A wrist joint is locked by a sprung blade that lies radially to the joint's axis. We need the piece that a fingertip pushes along that axis to lift the blade, whatever the wrist's angle.

It runs in a stainless axle with a 3.0 mm reamed bore, 21.3 mm long. The blade waits just beyond the axle's inner end, in a gap 11.8 mm wide. A push of 3.6 mm must lift it by 2.5 mm, and its edge will be cut to your slope. Its spring pushes back with less than 10 N and must return your piece too. A cap with a seat 3.2 mm deep goes on the outer end and stops the push against the axle.

Axle and piece are fitted together from outside, through a 6.0 mm bore. The piece must not fall out. It is used many times a day, with little grease. Make 150 a year.

A cone lifts the blade equally at every angle, so I turn one piece with a cone at its inner end. Phosphor bronze slides well on both the stainless axle and the hard blade.

The slope follows from the travel: 2.5 / 3.6 = 0.69, or 35 degrees from the axis. That is far above the friction of bronze on steel, so the blade's spring can push the rod back out.

The cone is 3.5 mm long and grows from 0.9 to 5.8 mm. At 5.8 the head still passes the 6.0 mm bore at assembly, yet can't enter the 3.0 mm one, so it also keeps the rod in. A 0.5 mm cylindrical rim backs the cone.

The shank is 2.95 mm thick, for 0.05 mm of play. Its length is 21.3 for the axle, 3.6 for the push and 3.2 for the cap: 28.1 mm. The last 0.3 mm is tapered to lead into bore and cap.

CAD program (build123d, mm):

```python
"""Push rod. Pushed in through the hollow axle, its cone lifts the lock's blade, at any angle of the wrist."""

from build123d import *

LEAD_IN = 0.3
CHEEK_Y = (12, 17.5)
LOCK_LIFT = 2.5
PUSH_D, PUSH_HEAD, PUSH_CONE, PUSH_TRAVEL, PUSH_CAP = 3, (5.8, 0.5), 3.5, 3.6, (9, 4.5, 3.2)  # cap: across, high, depth of its seat
PUSH_SLOPE = LOCK_LIFT / PUSH_TRAVEL
PRONG_Y = (5.9, 11.9)
WRIST_AXLE_END = 27.2


def turned(profile, mode=Mode.ADD):
    """Revolves (diameter, z) points about Z."""
    with BuildSketch(Plane.XZ) as half:
        Polygon(*[(d / 2, z) for d, z in profile], align=None)
    revolve(half.sketch, Axis.Z, mode=mode)


AXLE_STEPS = [WRIST_AXLE_END - y for y in (CHEEK_Y[1], CHEEK_Y[0], PRONG_Y[0])]
PUSH_SHANK = AXLE_STEPS[2] + PUSH_TRAVEL + PUSH_CAP[2]
PUSH_OUTLINE = [(PUSH_HEAD[0] - 2 * PUSH_SLOPE * PUSH_CONE, 0), (PUSH_HEAD[0], PUSH_CONE), (PUSH_HEAD[0], PUSH_CONE + PUSH_HEAD[1]),
                *((PUSH_D - d, PUSH_CONE + PUSH_HEAD[1] + z) for d, z in ((0.05, 0), (0.05, PUSH_SHANK - LEAD_IN), (2 * LEAD_IN, PUSH_SHANK)))]

with BuildPart() as rod:
    turned([(0, 0), *PUSH_OUTLINE, (0, PUSH_OUTLINE[-1][1])])

result = rod.part
```
